On the left end of the brush head, one plate has to join four things: the beam, the brush's bearing, the brush motor and a belt guard. Take the brush's axis as the datum and measure backward.

- Beam end: two M5 screws at 92 mm, 10 above and below.
- Corner bracket: one M5 at 46 mm, 10 above.
- Brush bearing: a 6001 (28 × 8), fitted from the inner side.
- Motor, also on the inner side: nominally at 135 mm, 26 mm pilot, four M4 on a 40 mm circle. It must shift 1.5 mm either way to tension the belt.
- Guard, outside: two M4 at 30 and 105 mm.

The belt runs 14 mm outside the plate's outer face and pulls with up to 445 N. Stay within 30 mm of the brush's axis, since the brush core must reach the glass first. It is always wet. 200 a year.

Bearing and motor must stay parallel or the belt walks, so both sit in one milled 6061 plate, worked from the inner side and faced to thickness.

Ten millimetres comes from the bearing: 8 mm of seat plus a 2 mm lip, with a 24 mm hole, that stops it going through. Two M4 threads beside the seat take washers that keep the bearing in. The belt's pull acts 19 mm from the plate's middle, so it bends it with 445 × 19 = 8.5 N m. Across the bearing's bore 28 mm of width is left, which gives about 18 MPa.

The outline is a plain racetrack, 191 × 56 mm. Its 28 mm end radius stays inside the brush core. The motor's pilot and four screws run in slots 3 mm longer than round holes, so the motor slides straight back. The guard's M4 holes are tapped through. Anodising protects it.

The model, in FreeCAD:

```python
"""Drive plate. The motor slides in slots to tension the belt.

The origin lies on the inner face, 147 mm behind the brush's axis; x points backward, y up and z outward.
"""

import math
import FreeCAD as App
import Part
from FreeCAD import Vector

CLEAR = {3: 3.4, 4: 4.5, 5: 5.5, 6: 6.6, 10: 10.5}
BEARINGS = {6001: (12, 17.1, 28, 8), 6201: (12, 18.4, 32, 10), 6804: (20, 23.8, 32, 7), 6805: (25, 28.8, 37, 7), 6900: (10, 13.8, 22, 6)}  # sealed (2RS): bore, inner ring, outside, width
LEAD_IN = 0.5
TIGHT = 0.01
PROFILE_W = 20
ROW = 10
BEAM_BACK = 45
BRUSH_AT = 147
MOTOR_AT = 12
BEAM_AT, BEAM_FRONT = BEAM_BACK + PROFILE_W / 2, BEAM_BACK + PROFILE_W
RETAINER_R = 17.5
END_T = 10
GUARD_R = 28
GUARD_SPAN = 75
GUARD_AT = (BRUSH_AT + MOTOR_AT) / 2
CORNER_SCREW = 36
MOTOR_PILOT = 26
MOTOR_PCD = 40
MOTOR_SLIDE = 3
SIDES = (-1, 1)
Z = Vector(0, 0, 1)


def polar(radius, angle):
    return radius * math.cos(math.radians(angle)), radius * math.sin(math.radians(angle))


def bore(x, y, d):
    """A hole through the plate; it starts a little outside the face."""
    return Part.makeCylinder(d / 2, END_T + 2 * LEAD_IN, Vector(x, y, -LEAD_IN), Z)


def loop(radius, centres):
    a, b = Vector(0, -radius, 0), Vector(centres, -radius, 0)
    c, d = Vector(centres, radius, 0), Vector(0, radius, 0)
    wire = Part.Wire([
        Part.LineSegment(a, b).toShape(),
        Part.Arc(b, Vector(centres + radius, 0, 0), c).toShape(),
        Part.LineSegment(c, d).toShape(),
        Part.Arc(d, Vector(-radius, 0, 0), a).toShape(),
    ])
    return Part.Face(wire)


def plate_holes(way):
    """Holes for the beam, the corner bracket and the bearing's washers; way is the sign of x toward the brush."""
    return [*(bore(way * x, y, CLEAR[5]) for x, y in ((BEAM_AT, -ROW), (BEAM_AT, ROW), (BEAM_FRONT + CORNER_SCREW, ROW))),
            *(bore(way * BRUSH_AT + k * RETAINER_R, 0, 4) for k in SIDES)]  # two washers hold the bearing against its lip


BRUSH_SEAT_D, BRUSH_SEAT_W, BRUSH_SEAT_LIP = BEARINGS[6001][2] - TIGHT, BEARINGS[6001][3], 24


def brush_seat(x):
    lead_in = Part.makeCone(BRUSH_SEAT_D / 2 + LEAD_IN, BRUSH_SEAT_D / 2, LEAD_IN, Vector(x, 0, 0), Z)
    seat = Part.makeCylinder(BRUSH_SEAT_D / 2, BRUSH_SEAT_W - LEAD_IN, Vector(x, 0, LEAD_IN), Z)
    lip = Part.makeCylinder(BRUSH_SEAT_LIP / 2, END_T - BRUSH_SEAT_W, Vector(x, 0, BRUSH_SEAT_W), Z)
    return lead_in.fuse([seat, lip])


def motor_slot(x, y, width):
    slot = loop(width / 2, MOTOR_SLIDE).extrude(Z * END_T)
    return slot.translated(Vector(x - MOTOR_AT - MOTOR_SLIDE / 2, y, 0))


MOTOR_SCREWS = [polar(MOTOR_PCD / 2, 45 + 90 * k) for k in range(4)]
GUARD_SCREWS = [(k * GUARD_SPAN / 2 - GUARD_AT, 0) for k in SIDES]
DRIVE_PLATE_HOLES = plate_holes(-1) + [bore(*at, 4) for at in GUARD_SCREWS]


def guard_outline(radius):
    return loop(radius, BRUSH_AT - MOTOR_AT).translated(Vector(-BRUSH_AT, 0, 0))


part = guard_outline(GUARD_R).extrude(Z * END_T)
part = part.cut([motor_slot(0, 0, MOTOR_PILOT + 0.2)] + [motor_slot(x, y, CLEAR[4]) for x, y in MOTOR_SCREWS])
part = part.cut(brush_seat(-BRUSH_AT))
part = part.cut(DRIVE_PLATE_HOLES)

result = part.removeSplitter()
Part.show(result)
```
